A microscope stage's top plate rolls on balls along its base, and one of the two guides must be adjustable. This part is that guide, hung under the plate. Positions are from its guiding face, the middle of its length, and its top.

- Ball contacts sweep 148 mm, centred, 4.5 mm below the top, with up to 38 N each. They run on two glued wire tracks, in the corners of a groove 3.5 mm high and 1.47 mm deep.
- Four M3 x 14 screws come from below, 4.5 mm behind the face, at -36.5, -4.5, 27.5 and 59.5 mm. At least 5 mm of each must enter the plate.
- The part shifts 0.3 mm each way for adjustment, pushed by three screws at -55, 0 and 55 mm, 4.5 mm down. They come through a wall 10 mm behind the face.
- The plate's sides converge: there is room for 77 mm each way at the face, and 72.6 mm at 8.5 mm behind it.
- 2,000 a year, indoors.

The ball sweep of 148 mm fixes the length, and I make it 150. A width of 8.5 mm leaves 1.5 mm to the wall behind for the adjusting movement. With a height of 8 mm, the 14 mm screws still enter the plate by 6 mm.

Square rear corners would stand out past the converging plate, 75 mm against 72.6, so they get a 6 mm radius.

The screw holes are plain and 3.6 mm wide, which gives the 0.3 mm of shift each way. Between a hole and the floor of the track groove 4.5 - 1.8 - 1.47 = 1.2 mm of metal remains, and that part of the section is the thinnest.

It is milled from extruded 6061 bar and anodised black. The groove is open at both ends for a slotting cutter.

CAD program (OpenSCAD, mm):

```openscad
// Y rail.

$fn = 96;

TOP_T = 14;
TOP_DEEP = 22;
BALL_D = 3;
GAP = 1;
RACE_LEG = 1.6;
Y_RACE_L = 150;
GROOVE_H = 3.5;
GROOVE_FLOOR = BALL_D / sqrt(2) + RACE_LEG - GROOVE_H / 2;  // from the middle of the gap
GROOVE_DEPTH = GROOVE_FLOOR - GAP / 2;
CLEAR_D = 3.6;
BASE_Y = [-71.5, 111.5];
BASE_T = 8;
BASE_Z = -22.5;
Y_RACE_X = -7.5;
Y_RACE_Z = BASE_Z + BASE_T / 2;
Y_RAIL_L = Y_RACE_L;
Y_RAIL_W = 8.5;
Y_RAIL_R = 6;
Y_RAIL_EDGE_R = 0.5;
Y_RAIL_SCREWS = [for (i = [0:3]) [-44 + 32 * i, -77]];
Y_RAIL_AT = [Y_RACE_X, BASE_Y[0] - GAP];
Y_RAIL_HOLES = [for (p = Y_RAIL_SCREWS) p - Y_RAIL_AT];
eps = 0.01;

// Quarter circle, counterclockwise from the angle start
function quarter(centre, r, start) =
    let (steps = $fn / 4)
    [for (i = [0:steps])
        let (a = start + 90 * i / steps)
        centre + r * [cos(a), sin(a)]];

// The groove for two races, open at both ends of the rail
module groove() {
    translate([0, 0, Y_RACE_Z + TOP_T])
        cube([Y_RACE_L + 2, 2 * GROOVE_DEPTH, GROOVE_H], center = true);
}

module rail_profile() {
    back_x = Y_RAIL_L / 2 - Y_RAIL_R;
    back_y = Y_RAIL_R - Y_RAIL_W;
    front_x = Y_RAIL_L / 2 - Y_RAIL_EDGE_R;
    front_y = -Y_RAIL_EDGE_R;

    polygon(concat(
        quarter([-back_x, back_y], Y_RAIL_R, 180),
        quarter([back_x, back_y], Y_RAIL_R, 270),
        quarter([front_x, front_y], Y_RAIL_EDGE_R, 0),
        quarter([-front_x, front_y], Y_RAIL_EDGE_R, 90)
    ));
}

module rail() {
    difference() {
        translate([0, 0, TOP_T - TOP_DEEP])
            linear_extrude(height = TOP_DEEP - TOP_T)
                rail_profile();
        groove();
        for (p = Y_RAIL_HOLES)
            translate([p[0], p[1], TOP_T - TOP_DEEP - eps])
                cylinder(d = CLEAR_D, h = TOP_DEEP - TOP_T + 2 * eps);
    }
}

rail();
```
